A steel box slide and a welded mast run inside frames made of channel. We need the non-adjustable pad that keeps them off the frame; adjustable ones sit opposite.

- Datum: the frame's inner face. The sliding face runs 12.7 mm from it.
- The frame wall is 12.7 mm thick and has a 20 mm hole at each pad's place.
- At some places the hole's centre is only 26.7 mm from the neighbouring wall, and the corner between has a root radius of up to 6 mm. These pads bear on the mast, whose edge runs 14 mm from the hole's centre on that side.
- Running play on the pad: about 0.5 mm.
- Load: up to 17 kN per pad, sliding at up to 100 mm/s.
- The slide is pushed in past the pads at assembly, and its edges must not catch.
- Greasing is from outside the frame, through an M8 x 1 nipple.

Twelve a machine, 720 a year.

Bronze on steel tolerates grit and a rolled surface, so the pad is phosphor bronze, turned complete from bar. Being round, it has no wrong way in.

The head is 50 across and 12.2 thick, which leaves the 0.5 play. A 19.9 spigot drops into the 20 hole and ends flush with the outside of the wall. It needs no screw: once the slide is in, the pad cannot come out.

The rim is ramped 2 mm over its outer 2 mm, so an entering edge rides up instead of catching. A grease pocket 14 across and 1.5 deep lies in the middle. Between pocket and ramp, 1,508 mm² bear the load, and 17 kN makes 11 MPa. At the tight places the pad reaches out past the mast's edge: about 1,280 mm² bear there, and 17 kN makes 13 MPa, which greased phosphor bronze still carries at this slow speed.

At the tight places the head comes within 1.7 of the next wall. Its back edge is cut away by 5 x 5, so it seats flat beside the rounded root. The nipple's thread is in the spigot, with a 7 mm way through to the pocket.

CAD program (build123d, mm):

```python
"""Fixed guide. From its sliding face. Its back is relieved for the channel's root."""

from build123d import *

WALL = 12.7  # of the frames' channels; slide and mast run the same distance from their inner faces
GUIDE_D, GUIDE_SPIGOT, GUIDE_LEAD, GUIDE_POCKET = 50, 20, 2, (14, 1.5)  # greased wear pads
GUIDE_PLAY = 0.5
GUIDE_H = WALL - GUIDE_PLAY


def rod(d, start, way, length, mode=Mode.ADD):
    with Locations(Plane(start, z_dir=way)):
        Cylinder(d / 2, length, align=(Align.CENTER, Align.CENTER, Align.MIN), mode=mode)


def drill(d, start, way, depth):
    rod(d, start, way, depth, Mode.SUBTRACT)


def grease_way(start, way, depth):
    """Tapped M8 x 1 for a nipple."""
    drill(8, start, way, 12)
    drill(7, start, way, depth)


def turned(*profile, mode=Mode.ADD):
    """Revolves corners (diameter, z) about Z; a third number rounds that corner."""
    face = Face(Wire.make_polygon([(c[0] / 2, 0, c[1]) for c in profile]))
    for d, z, radius in (c for c in profile if len(c) > 2):
        face = face.fillet_2d(radius, [face.vertices().sort_by_distance((d / 2, 0, z))[0]])
    revolve(face, Axis.Z, mode=mode)


DOWN = (0, 0, -1)


def guide_face():
    """Corners of a guide's sliding face, from the middle of its grease pocket to the rim of its ramp."""
    d, deep = GUIDE_POCKET
    return (0, deep), (d, deep), (d, 0), (GUIDE_D - 2 * GUIDE_LEAD, 0), (GUIDE_D, GUIDE_LEAD)


d, top = GUIDE_SPIGOT - 0.1, GUIDE_H + WALL
with BuildPart() as guide:
    turned(*guide_face(), (GUIDE_D, GUIDE_H - 5), (GUIDE_D - 10, GUIDE_H), (d, GUIDE_H), (d, top - 1), (d - 2, top), (0, top))
    grease_way((0, 0, top), DOWN, top)

result = guide.part
```
